Inside a robot's wrist, a shaft brings the drive round a right angle to the tool flange. We need the bevel gear at its end, and the shaft with it. The flange's gear has 50 teeth, module 1.25, straight, 20°; yours turns 1.25 times as fast. Torque on your shaft: 14.4 N m rated, 36 N m peak, reversing.

Distances run along your shaft from the point where the two axes cross.
- Two 15 x 35 x 11 bearings, from 36 to 47 and 49 to 60, with a spacer between and a 0.5 mm shim at each end.
- Driving ring gear: hexagon hole, 12 mm across flats, outer face at 73.5. An M5 screw with washer holds it.
- The gear turns in a 53 mm bore.

Play at the teeth must come down to 0.05 mm at assembly. We can't generate bevel teeth, but we do have a dividing head. 150 a year.

The ratio gives 40 teeth. Their pitch circle is 50 mm and the tips reach 52 mm, so the gear turns inside the 53 mm bore. Face width is 7 mm. At peak the teeth carry 36 / 0.0228 = 1.6 kN, so I choose 16MnCr5, case-hardened.

Gear and shaft are one turned piece: a separate gear would need a joint where there is hardly room for one. The straight teeth are milled one gap at a time on a tilted dividing head, then lapped with their mate. The shim behind the 21 mm shoulder sets how deep they mesh.

The 15 mm journal is ground and stops 0.2 mm short of the second bearing's end. A grinding wheel can't leave a sharp corner at the shoulder, and the shim would ride up on the fillet. So a groove is turned there before grinding, 1 mm wide and 0.2 mm deeper than the finished journal. Beyond the journal a hexagon, 12.03 mm across flats, takes the ring gear as a press fit, without the play of a key. It too ends 0.2 mm short, so the M5 screw draws shims, bearings, spacer and ring into one solid stack.

CAD program (CadQuery, mm):

```python
"""Cross bevel gear."""

import math
import cadquery as cq

LEAD = 0.5  # lead-in chamfers
NIP = 0.2  # what a seat is shorter than the ring that is clamped on it
SHIM = 0.5  # shims are chosen at assembly, and drawn at their middle size
HEX_PRESS = 0.03  # what a hexagon shaft is over the hub that is pressed on it

CROSS_BEARING_BORE, CROSS_BEARING_WIDTH = 15, 11
J5_BEARING_WIDTH = 13
WASHER = 2
MODULE, BEVEL_CROSS, BEVEL_RING, BEVEL_FACE = 1.25, 40, 50, 7
BEVEL_PLAY = 0.025  # what each bevel's teeth are thinned by
J5_SEAT = 47  # where the wrist's main bearing, J5, begins, from the point where the two axes cross
J5_BACK = J5_SEAT + J5_BEARING_WIDTH
CROSS_SPACER, CROSS_SHOULDER, CROSS_HEX, RING6_WEB = 2, 21, 12, 73.5
GROOVE_WIDE, GROOVE_DEEP = 1, 0.2  # at the shoulder, where the wheel that grinds the journal runs out
CROSS_SEAT = J5_BACK - 2 * CROSS_BEARING_WIDTH - CROSS_SPACER
RING6_SCREW, RING6_LENGTH, RING6_PITCH = 5, 12, 0.8


def back_cone(high, aside=0):
    """A point at the large end of a bevel gear's tooth, so many modules over the pitch cone and beside the tooth's middle."""
    pitch = cq.Vector(BEVEL_CROSS / 2, 0, BEVEL_RING / 2)
    outward = cq.Vector(pitch.z, 0, -pitch.x).normalized()
    return (pitch + outward * high + cq.Vector(0, aside, 0)) * MODULE


def bevel_flank(high, side):
    """A point of the 20 degree involute on the back cone, so many modules over the pitch cone."""
    pressure = math.radians(20)
    pitch = BEVEL_CROSS / 2 * math.hypot(BEVEL_CROSS, BEVEL_RING) / BEVEL_RING
    roll = math.acos(pitch * math.cos(pressure) / (pitch + high))
    half = (math.pi / 2 - BEVEL_PLAY / MODULE) / (2 * pitch) + math.tan(pressure) - pressure - math.tan(roll) + roll
    return back_cone((pitch + high) * math.cos(half) - pitch, side * (pitch + high) * math.sin(half))


def tooth_end(share):
    """The outline of a tooth, at a share of the way from the apex to the large end."""
    heights = [-1.4, -0.8, -0.2, 0.4, 1]
    left = [bevel_flank(high, 1) * share for high in heights]
    right = [bevel_flank(high, -1) * share for high in reversed(heights)]
    return cq.Wire.assembleEdges([
        cq.Edge.makeSpline(left),
        cq.Edge.makeLine(left[-1], right[0]),
        cq.Edge.makeSpline(right),
        cq.Edge.makeLine(right[-1], left[0]),
    ])


shoulder, journal = CROSS_SEAT - SHIM, J5_BACK - NIP
hex_corners = 2 * (CROSS_HEX + HEX_PRESS) / math.sqrt(3)
inner = 1 - BEVEL_FACE / back_cone(0).Length  # the small end of the teeth, as a share of the large
root = back_cone(-1.25)

# Gear blank and journal; the apex of the bevel is the origin
gear = (
    cq.Workplane("XZ")
    .polyline([
        (root.x * inner, root.z * inner),
        (root.x, root.z),
        (22, shoulder - 0.5),
        (CROSS_SHOULDER / 2, shoulder - 0.5),
        (CROSS_SHOULDER / 2, shoulder),
        (CROSS_BEARING_BORE / 2 - GROOVE_DEEP, shoulder),
        (CROSS_BEARING_BORE / 2 - GROOVE_DEEP, shoulder + GROOVE_WIDE),
        (CROSS_BEARING_BORE / 2, shoulder + GROOVE_WIDE),
        (CROSS_BEARING_BORE / 2, journal - LEAD),
        (hex_corners / 2 + 0.01, journal),
        (0, journal),
        (0, 28),
        (17, 28),
    ])
    .close()
    .revolve(360, (0, 0, 0), (0, 1, 0))
)

# Teeth
tooth = cq.Solid.makeLoft([tooth_end(inner + 0.001), tooth_end(0.999)], True)
teeth = [
    tooth.rotate(cq.Vector(0, 0, 0), cq.Vector(0, 0, 1), 360 * k / BEVEL_CROSS)
    for k in range(BEVEL_CROSS)
]
gear = gear.union(cq.Workplane("XY").newObject(teeth))

# Hexagon shaft
gear = gear.union(
    cq.Workplane("XY", origin=(0, 0, journal))
    .polygon(6, hex_corners)
    .extrude(RING6_WEB - NIP - journal)
)

# Tapped hole, blind with the drill's run-out
thread = RING6_LENGTH - WASHER + 2 * RING6_PITCH
hole_top = cq.Workplane("XY", origin=(0, 0, RING6_WEB))
gear = gear.cut(hole_top.circle(RING6_SCREW / 2).extrude(-thread))
gear = gear.cut(hole_top.circle((RING6_SCREW - RING6_PITCH) / 2).extrude(-(thread + 2 * RING6_PITCH)))

result = gear
```
